A lid is needed for an oil-filled battery box, 184 x 114 mm, of hard-anodised aluminium 6061. The lid also carries a flow meter of stainless steel. A zinc anode on the box must protect box, lid and meter, through their screws. Datum: middle of the box's rim, x to the rear, z up.

The rim holds a 2 mm seal cord in its own groove, 9.6 mm in from the edge. It has M4 threads at x 0 and ±84, y ±52.5, left bare of the coating. The meter's underside must be at z 24, its axis at x -12. M4 screws come through its ears at y ±26 and reach 8 mm below them.

Under the lid lies a circuit board whose plugs need 15 mm of clear height above the rim, over the middle 70 x 30 mm. All air must be able to leave through one M5 bleed screw while the box is rocked.

The oil is at most 70 kPa above the sea. Depth 4,500 m. Ten a year.

The meter's height and the plugs' headroom ask for the same thing, a raised pad, so one pad serves both. The lid is milled from plate, in the box's alloy so that they shrink alike, and hard anodised. The threads and the seats of the lid screws' heads are masked and stay bare, as the coating insulates: so the screws join lid and meter to the box and its anode.

The plate is 8 mm thick. At 70 kPa over the 88 mm wide room it sees about 0.5 x 0.07 x 88² / 8² = 4 MPa, so it stays flat on the cord. Six 4.5 mm holes take the screws.

The pad is 105 x 64 and rises 16 mm, which puts its top at z 24. From below it is hollowed by 89 x 38 mm, 18 mm deep, for the plugs. A 6 mm roof remains.

The meter's threads stand in the pad's side walls, 5 mm clear of the hollow. They are blind, so no oil reaches them. The bleed hole goes through the roof of the hollow, where the air gathers.

CAD program (CadQuery, mm):

```python
"""Battery lid."""

import cadquery as cq

PITCH = {2.5: 0.45, 3: 0.5, 4: 0.7, 5: 0.8, 6: 1, 10: 1.5}
CLEAR = {2.5: 2.9, 3: 3.4, 4: 4.5, 5: 5.5, 6: 6.6}
BLEED_D = 5
BOX_W = 114
BOX_R = 8
BATTERY_X = -132
BATTERY_L = 184
LID_T = 8
LID_SCREW_INSET = (8, 4.5)
LID_SHORT = 0.5  # the lid is this much shorter than the box at each end
BATTERY_PAD, BATTERY_PAD_X, BATTERY_BLEED = (105, 64, 16), 6, (42, 12)
FILTER_X = -144
METER_EARS = 52
SIDES = (-1, 1)


def rounded_block(length, width, height, radius):
    return (
        cq.Workplane("XY")
        .box(length, width, height, centered=(True, True, False))
        .edges("|Z")
        .fillet(radius)
    )


def tapped(body, points, d, depth):
    """Blind threads, drilled three pitches deeper."""
    top = body.faces(">Z").workplane(origin=(0, 0, 0))
    return (
        top.pushPoints(points)
        .hole(d, depth)
        .faces(">Z")
        .workplane(origin=(0, 0, 0))
        .pushPoints(points)
        .hole(d - PITCH[d], depth + 3 * PITCH[d])
    )


def box_lid(length, pad, pad_at, bleed):
    x, y = length / 2 - LID_SCREW_INSET[0], BOX_W / 2 - LID_SCREW_INSET[1]
    plate = (
        rounded_block(length - 2 * LID_SHORT, BOX_W, LID_T, BOX_R)
        .faces(">Z")
        .workplane(origin=(0, 0, 0))
        .rarray(x, 2 * y, 3, 2)
        .hole(CLEAR[4])
    )
    return (
        plate.union(rounded_block(*pad, 4).translate((*pad_at, LID_T)))
        .faces(">Z")
        .workplane(origin=(0, 0, 0))
        .pushPoints([bleed])
        .hole(BLEED_D)
    )


lid = box_lid(BATTERY_L, BATTERY_PAD, (BATTERY_PAD_X, 0), BATTERY_BLEED)
lid = tapped(lid, [(FILTER_X - BATTERY_X, s * METER_EARS / 2) for s in SIDES], 4, 10)

# headroom for the power board's plugs
headroom = rounded_block(
    BATTERY_PAD[0] - 16, BATTERY_PAD[1] - 26, BATTERY_PAD[2] + 2, 7
).translate((BATTERY_PAD_X, 0, 0))

result = lid.cut(headroom)
```
